- A pedestal block sits on a column, and a thin sleeve round the column ends at the block's underside. This collar hides that joint.
- Datum: column axis at the block's underside, x to the rear.
- Block underside: flat, half-round of 80 mm radius at the front, sides at y = ±80, rear edge at x = 80 with 15 mm corners.
- Sleeve: half-round of 58 mm radius at the front, sides at y = ±58, flat rear at x = 65 with 12 mm corners. It runs 77 mm down to the deck.
- The sleeve is already in place when the block, with this collar on it, is lowered over it.
- No working load; it is wiped with disinfectant.
- Quantity: 60 a year.

The collar only has to cover a seam and survive wiping. PA12, printed from powder and painted dark, needs no tool and gives the non-round opening directly.

It hangs 6 mm below the block, so a sleeve that is slightly short still shows no gap. The opening follows the sleeve with 1.5 mm all round: it has a radius of 59.5 mm, its rear at x = 66.5 and 13.5 mm corners. A gap of 0.4 mm would look neater, but is too little to be sure of lowering the block over the sleeve without scraping paint. Powder printing holds about ±0.3%, so collar and sleeve, both printed and 116 to 119 mm wide where they meet, can take 0.35 mm a side between them, and their paint another 0.1 mm. Nothing locates either of them when it is bonded, and the 1.5 mm leaves about 1 mm for placing the two.

Outside, the upper edge is set in 5 mm from the block's edge. The sides then slope inward at 25° as they go down, so the lower edge is 2.8 mm further in and less exposed to knocks. The upper face is left 15.5 mm wide at the sides and 8.5 mm at the rear. That is a flat bonding face right round, with no screws to show from below.

CAD program (build123d, mm):

```python
"""Block collar. z is measured from the floor, so the block's underside lies at z = 773."""

import math
from build123d import *

def sin(a):
    return math.sin(math.radians(a))


def cos(a):
    return math.cos(math.radians(a))


def tan(a):
    return math.tan(math.radians(a))


SLEEVE_R = 58
SLEEVE_REAR = 65
SLEEVE_GAP = 1.5  # all round, for print tolerance, paint and placing by hand
BLOCK_R = 80
BLOCK_STEP = 80
BLOCK_Z = 773
DARK_T = 6
DARK_IN = 5


def top(z):
    return Plane.XY.offset(z)


def nosed(centre, r, rear, corner, flare=0):
    """A plan with a half-round nose toward -x and two rounded rear corners. Its sides may open toward the rear."""
    a = (centre - r * sin(flare), r * cos(flare))
    half = a[1] + (rear - a[0]) * tan(flare)
    with BuildSketch() as shape:
        with BuildLine():
            ThreePointArc(a, (centre - r, 0), (a[0], -a[1]))
            Polyline((a[0], -a[1]), (rear, -half), (rear, half), a)
        make_face()
        if corner:
            fillet(shape.vertices().group_by(Axis.X)[-1], corner)
    face = shape.face()
    return face if face.normal_at().Z > 0 else -face


def dark_plate(shape, z, way):
    extrude(top(z) * shape, DARK_T, dir=(0, 0, way), taper=25)


with BuildPart() as collar:
    dark_plate(nosed(0, BLOCK_R - DARK_IN, BLOCK_STEP - DARK_IN, 15 - DARK_IN), BLOCK_Z, -1)
    extrude(top(BLOCK_Z) * nosed(0, SLEEVE_R + SLEEVE_GAP, SLEEVE_REAR + SLEEVE_GAP, 12 + SLEEVE_GAP), -DARK_T, mode=Mode.SUBTRACT)

result = collar.part
```
